Four masts, three with an antenna and one with a compass, stand on the arms of a heavy-lift drone, and each needs a seat. The arm is a level carbon tube, 50 mm outside and 47 inside, with an 8.2 mm hole in its top. Take the tube's axis as datum.

The mast's shoulder, 30 mm across, must rest 35 mm above it. Under the shoulder is an 8 mm stem, 13 mm long, with a flat 3.5 mm from its centre. The mast's lead passes down the stem into the tube. The mast's heading must stay fixed.

The heaviest mast weighs 45 g and reaches 110 mm above the axis; a landing gives it 3 g. Don't crush the tube: an M3 screw that squeezes it gets 1 N m at most. Outdoors, in rain. We need 240 a year.

The load is about 1.3 N, so grip and heading decide the shape, not strength. It is milled from 6061 and anodised.

A ring 56 mm outside and 14 mm wide slides over the tube with 0.15 mm play. A 1.5 mm slit underneath lets one M3 screw close it through two ears, which spreads the pinch round the carbon. That screw's head reaches 2.75 mm above the screw's axis, but the ear's side is flat for only 1.4 mm there before its fillet begins. So the ear under the head has a spot face 6.5 mm across, level with its side; that still leaves 2.3 mm of the ring's 2.9 mm wall.

On top, a pad 18 mm wide rises to 35 mm. Its 8 mm bore guides the stem for about 10 mm before it enters the tube, so the stem also keeps the ring from turning or sliding. An M3 set screw from the side bears on the flat and fixes the heading. The pad leaves 5 mm of metal beside the stem for that thread.

CAD program (OpenSCAD, mm):

```openscad
// Antenna clamp. A mast's stem passes through it into the tube, and a set screw on the stem's flat fixes the mast's heading.

$fn = 96;

TUBE_D = 50;
TUBE_PLAY = 0.15;
LEAD_IN = 0.5;
SLIT = 1.5;
SCREW_D = 3;
CLEAR = 3.4;
RING_D = 56;
RING_W = 14;
ANTENNA_Z = 35;
STEM_D = 8;
STEM_SCREW_Z = 31;
RING_SCREW_Z = -30;
RING_EARS_W = 12;
RING_SPOT_D = 6.5;  // for the ring screw's head, 5.5 across
RING_PAD_W = 18;

r = RING_D / 2;
ears = RING_EARS_W / 2;
pad = RING_PAD_W / 2;
eps = 0.01;

// Rounds the inner corners of a sketch.
module blend(radius) {
    offset(r = -radius) offset(delta = radius) children();
}

// Rounds the outer corners of a sketch.
module rounded(radius) {
    offset(r = radius) offset(delta = -radius) children();
}

// A bore down from z = 0 with a lead-in; far: at its other end too.
module seat(d, depth, far = false) {
    r = d / 2;
    bottom = far ? -depth - eps : -depth;
    end = far
        ? [[r + LEAD_IN + eps, bottom], [r, LEAD_IN - depth]]
        : [[r, bottom]];
    rotate_extrude()
        polygon(concat(
            [[0, eps], [0, bottom]],
            end,
            [[r, -LEAD_IN], [r + LEAD_IN + eps, eps]]
        ));
}

module ring() {
    blend(1.6) {
        blend(3.1) {
            circle(r, $fn = 360);
            rounded(1)
                translate([-pad, 0])
                    square([RING_PAD_W, ANTENNA_Z]);
        }
        rounded(1)
            translate([-ears, RING_SCREW_Z - 4])
                square([RING_EARS_W, 4 - RING_SCREW_Z]);
    }
}

difference() {
    rotate([90, 0, 90])
        linear_extrude(RING_W, center = true)
            ring();

    // tube
    translate([RING_W / 2, 0, 0])
        rotate([0, 90, 0])
            seat(TUBE_D + TUBE_PLAY, RING_W, far = true, $fn = 360);

    // stem
    translate([0, 0, ANTENNA_Z])
        seat(STEM_D, ANTENNA_Z);

    // set screw
    translate([0, 0, STEM_SCREW_Z])
        rotate([-90, 0, 0])
            cylinder(d = SCREW_D, h = pad + eps);

    // ring screw
    translate([0, 0, RING_SCREW_Z])
        rotate([90, 0, 0]) {
            cylinder(d = SCREW_D, h = RING_D, center = true);
            cylinder(d = CLEAR, h = ears + eps);
            translate([0, 0, ears - eps])
                cylinder(d = RING_SPOT_D, h = r);
        }

    // slit
    translate([0, 0, -r])
        cube([RING_D, SLIT, r], center = true);
}
```
